Six small weights balance an underwater vehicle fore and aft. Three sit on each of two smooth 12 mm bars in the flooded nose, and the user slides them until the vehicle floats level. The bars are bare aluminium, and screw into an aluminium bulkhead that carries a zinc anode.

What it has to do:
- Weigh about 0.15 kg.
- Go on and come off with both ends of the bar still fixed.
- Lock anywhere along the bar by hand tool, and stay there when the vehicle is stood on its nose.
- Keep within 21.5 mm of the bar's centre, where a clamp and foam begin.
- Let three on a bar, together no longer than 64 mm, travel 100 mm. The bar is free for 164 mm, between foam and the bulkhead's rim.
- Live in sea water without a coating that sliding would scratch off.

We need 30 a year.

A closed collar would mean taking the bar out, so this one is a hook: a round slug with a slot from its centre to its edge. The slot is 12.4 mm wide and ends in a half-round seat for the 12 mm bar.

The lock is an M6 set screw, placed 60° from the slot. From there it pushes the bar up into the slot's closed end. Placed opposite the slot, it would push the weight off the bar.

I use stainless 316 bright bar, 40 mm across, which needs only facing, chamfering, slotting and one tapped hole. At 21 mm long it holds 19.5 cm³, or 0.16 kg. Three take 63 mm of bar, which leaves 101 mm to travel, and the 20 mm radius leaves 1.5 mm to the neighbours. The 1 mm chamfers take the sharp edges off both rims for wet fingers. They miss the slot, whose edges would stay sharp, so a 0.5 mm chamfer runs round the slot at both ends. Its mouth flares at 45° over the last 1 mm of its walls, which also takes in the corners at the rims.

In sea water, stainless steel makes the bare aluminium bar corrode where they touch. The zinc anode on the bulkhead protects the bar, so it must be replaced before it is used up.

CAD program (build123d, mm):

```python
"""Trim weight. Hooks over a frame bar, so that it comes off without the frame being opened."""

from collections import namedtuple
from functools import cache
from math import cos, hypot, radians, sin
from build123d import *

HULL_R = 115
BAR_D = 12
WET_THREAD = 11.11
TRIM_R = 20
TRIM_L = 21
PITCH = {2.5: 0.45, 3: 0.5, 4: 0.7, 5: 0.8, 6: 1, 8: 1.25, 10: 1.5, WET_THREAD: 1.27, 16: 1.5}


def spot(point, out):
    """The place of a screw, or of its hole: z points out of the work."""
    return Plane(point, x_dir=(0, 1, 0) if abs(out[0]) > 0.5 else (1, 0, 0), z_dir=out).location


def around(x, angle, r=HULL_R):
    """A place on a round body along X."""
    out = (0, -cos(radians(angle)), sin(radians(angle)))
    return spot((x, r * out[1], r * out[2]), out)


def backward(path):
    """A path run the other way. A point's third number is the radius of the arc that ends there, clockwise if positive."""
    turned_round = path[::-1]
    return [turned_round[0][:2], *((*b[:2], -a[2]) if len(a) > 2 else b[:2] for a, b in zip(turned_round, turned_round[1:]))]


def outline(path, plane=Plane.XY):
    """The face inside a closed path."""
    with BuildSketch(plane) as sketch:
        with BuildLine():
            for a, b in zip(path, path[1:] + path[:1]):
                if hypot(a[0] - b[0], a[1] - b[1]) > 1e-6:
                    RadiusArc(a[:2], b[:2], b[2]) if len(b) > 2 else Line(a[:2], b[:2])
        make_face()
    return sketch.sketch


Profile = namedtuple("Profile", "outside inside grooves", defaults=((), ()))  # (x, r) paths toward +x; grooves (x, width, root radius)


def lathe(profile):
    """Revolves a turned piece about X and sinks its grooves."""
    inside = profile.inside or [(profile.outside[0][0], 0), (profile.outside[-1][0], 0)]
    revolve(outline([*profile.outside, *backward(inside)]), Axis.X)
    for x, width, root in profile.grooves:
        revolve(outline([(x, root), (x, root + 6), (x + width, root + 6), (x + width, root)]), Axis.X, mode=Mode.SUBTRACT)


def upright(path, mode=Mode.ADD):
    """Revolves an (r, z) path about Z."""
    revolve(outline(path, Plane.XZ), Axis.Z, mode=mode)


Bore = namedtuple("Bore", "place d depth tap tap_depth sink ream", defaults=(0, 0, 0, 0))


def tapped(places, size, depth, through=0):
    """Tapped holes, drilled two pitches deeper than their thread, or as deep as "through" says."""
    return [Bore(p, round(size - PITCH[size] + 0.001, 1), through or depth + 2 * PITCH[size], size, depth) for p in places]


@cache
def drill_shape(d, depth, tap, tap_depth, sink, ream):
    r, mouth = (ream or d) / 2, max(tap, sink, ream, d) / 2
    steps = [(mouth, -tap_depth), (r, -tap_depth)] if tap else [(mouth, 0), (r, r - mouth)] if sink else []
    with BuildPart() as shape:
        upright([(0, 1), (mouth, 1), *steps, (r, -depth), (d / 2, -depth), (0, -depth - 0.3 * d)])
    return shape.part


def drill(bores):
    add([b.place * drill_shape(*b[1:]) for b in bores], mode=Mode.SUBTRACT)


TRIM_SLOT = BAR_D + 0.4
TRIM_BREAK, TRIM_FLARE = 0.5, 2                   # chamfer round the slot's ends; its mouth flares from so far inside TRIM_R, to reach the corners at the rims
TRIM = Profile([(0, TRIM_R - 1), (1, TRIM_R), (TRIM_L - 1, TRIM_R), (TRIM_L, TRIM_R - 1)],
               [(0, TRIM_SLOT / 2 + TRIM_BREAK), (TRIM_BREAK, TRIM_SLOT / 2), (TRIM_L - TRIM_BREAK, TRIM_SLOT / 2), (TRIM_L, TRIM_SLOT / 2 + TRIM_BREAK)])
TRIM_MOUTH = [(-TRIM_SLOT / 2, TRIM_FLARE - TRIM_R), (TRIM_SLOT / 2, TRIM_FLARE - TRIM_R), (TRIM_SLOT / 2 + TRIM_FLARE, -TRIM_R), (-TRIM_SLOT / 2 - TRIM_FLARE, -TRIM_R)]
TRIM_SCREW_ANGLE = 330                            # 60 degrees from the slot: it drives the bar into the slot's end
TRIM_HOLE = tapped([around(TRIM_L / 2, TRIM_SCREW_ANGLE, TRIM_R)], 6, 16.2, through=17.8)

with BuildPart() as weight:
    lathe(TRIM)
    extrude(outline([*TRIM.inside, *((x, -r) for x, r in backward(TRIM.inside))]), TRIM_R, dir=(0, 0, -1), mode=Mode.SUBTRACT)  # the slot, chamfered like its seat
    extrude(outline(TRIM_MOUTH, Plane.YZ), TRIM_L, dir=(1, 0, 0), mode=Mode.SUBTRACT)
    drill(TRIM_HOLE)

result = weight.part
```
